The long sides of a robot gripper's frame: two alike, one turned end for end, 3,000 a year. Along the rail y = 0 is its middle; heights are from the base plate's top.

- Frame: 430 × 780 mm outside. End rails of the same section close it at the corners.
- Below: a 15 mm aluminium plate along nearly the whole rail.
- Above, at height 50: two posts, 45 mm square, at y −360 and 60. The first stands on the frame's corner, half on the end rail. Each carries a clamp and 25 kg, a quarter of the gripper's 100 kg load, about 340 N, 120 mm outboard of the rail.
- A cable duct lies on top, held by two M6 screws at y −280 and −20.
- The finished frame is coated hot, so no hollow may be sealed.
- The whole gripper counts against the robot's payload.

The clamps hang outboard, so each post twists the rail by 340 N × 0.12 m = 41 N m. A closed tube is the light answer. I take 60 × 50 box section with a 6 mm wall, in 6061-T6, which welds to the plate and to the other rails. The twist makes about 1.5 MPa in it, so hard stops of the arm are no worry. The 60 mm width leaves 7.5 mm beside each post, but not as a flat: the tube's corners are rounded to 9 mm, so its flat is 42 mm wide and the post stands 1.5 mm over the rounding on each side, with a gap of 0.1 mm. The weld fills the groove there; with a throat of 3 mm the twist puts about 7 MPa on it.

The rail is sawn to 780 mm on its outer side with a 45° mitre at both ends. The corners then close without caps. Where a post stands on a corner, the mitre's weld is first ground flush.

Four M6 threads go through the upper wall, at y ±20 and ±280. Two take the duct's screws. The other two do so when the rail is turned round for the other side, so there is no left and right. The two that stay empty vent the hollow in the oven.

CAD program (FreeCAD, mm):

```python
"""Side rail."""

import FreeCAD as App
import Part
from FreeCAD import Vector

FRAME_L = 780
RAIL = dict(w=60, h=50, wall=6, r=9)
DUCT_Y = -150
DUCT_SCREWS = 260
SIDE_RAIL_HOLES = dict(d=6, depth=9, at=[(0, y + side * DUCT_SCREWS / 2) for y in (DUCT_Y, -DUCT_Y) for side in (1, -1)])  # duct screws and vents


def bar(w, h, length, r, z):
    """A bar along Y with rounded long edges, its underside at z."""
    block = Part.makeBox(w, length, h, Vector(-w / 2, -length / 2, z))
    return block.makeFillet(r, [e for e in block.Edges if abs(e.Length - length) < 0.001])


def rail(length, holes):
    """Box tube along Y, mitred so that its -x side is the long one."""
    w, h, wall, r = RAIL.values()
    tube = bar(w, h, length, r, 0).cut(bar(w - 2 * wall, h - 2 * wall, length, r - wall, wall))

    corners = [Vector(-x, way * (length / 2 - w / 2 + x), -1) for x, way in ((w, -1), (w, 1), (-w, 1), (-w, -1))]
    mitre = Part.Face(Part.makePolygon(corners + corners[:1])).extrude(Vector(0, 0, h + 2))
    part = tube.common(mitre)

    # The holes open into the tube
    for x, y in holes["at"]:
        part = part.cut(Part.makeCylinder(holes["d"] / 2, holes["depth"] + 0.5, Vector(x, y, h - holes["depth"])))
    return part.removeSplitter()


result = rail(FRAME_L, SIDE_RAIL_HOLES)
Part.show(result)
```
